The rover's laser scanner hangs ahead of two masts. Please design the piece that holds its lower edge on each side; other brackets hold it higher up. The rover needs two of yours, and we build one rover a year.

Take the mast's centreline as x = 0, with x ahead. The mast is a 50 mm square tube. Its outer side and the side of the scanner's case lie in one upright plane. The mast has holes for M5 bolts at x = -12 and 12. The scanner has M5 threads at x = 58 and 82, 10 mm deep and at the same height.

The scanner weighs 9 kg. Assume that the two lower pieces carry all of it, and allow three times its weight for jolts: 132 N downwards on each. It works outdoors in dust.

Mast and scanner are flush, so a flat strip joins them without a bend. It is laser cut from 4 mm 6061 and tumbled to take off the sharp edges.

The strip is 114 mm long and 30 mm high. It runs from x = -22, inside the mast's edge, to x = 92, which leaves 10 mm beyond the centres of the outer holes. Four 5.5 mm holes take the M5 screws. Two at each end keep the strip from turning, so it also holds the scanner's tilt.

The load acts in the strip's stiff direction. With the full 70 mm between the pairs of screws as the lever, the moment is 132 x 0.07 = 9.2 N m. Through a hole the section modulus is 596 mm³, so the stress is 15.5 MPa. The corners have a 4 mm radius. Being symmetrical, the same piece fits both sides.

CAD program (FreeCAD, mm):

```python
"""Lower bracket."""

import FreeCAD as App
import Part
from FreeCAD import Vector

CLEARANCE = {3: 3.4, 4: 4.5, 5: 5.5, 6: 6.6, 8: 9, 10: 11, 12: 13, 16: 17}
MAST_X = 265
BRACKET_T, BRACKET_H, BRACKET_PITCH = 4, 30, 24
LOWER_BRACKET = (335, 398)


def plate(blank, thickness, holes=()):
    """A flat piece on z = 0, with through holes (diameter, points)."""
    for d, points in holes:
        for x, y in points:
            blank = blank.cut(Part.makeCylinder(d / 2, thickness + 2, Vector(x, y, -1)))
    return blank


def rectangle(x0, y0, x1, y1, thickness, radius):
    box = Part.makeBox(x1 - x0, y1 - y0, thickness, Vector(x0, y0, 0))
    upright = [e for e in box.Edges if abs(e.CenterOfMass.z - thickness / 2) < 1e-6]
    return box.makeFillet(radius, upright)


BRACKET_SPOTS = (-BRACKET_PITCH / 2, BRACKET_PITCH / 2)
reach = LOWER_BRACKET[0] - MAST_X

end = BRACKET_PITCH / 2 + 10

result = plate(
    rectangle(-end, -BRACKET_H / 2, reach + end, BRACKET_H / 2, BRACKET_T, 4),
    BRACKET_T,
    [(CLEARANCE[5], [(x + dx, 0) for x in (0, reach) for dx in BRACKET_SPOTS])],
)
Part.show(result)
```
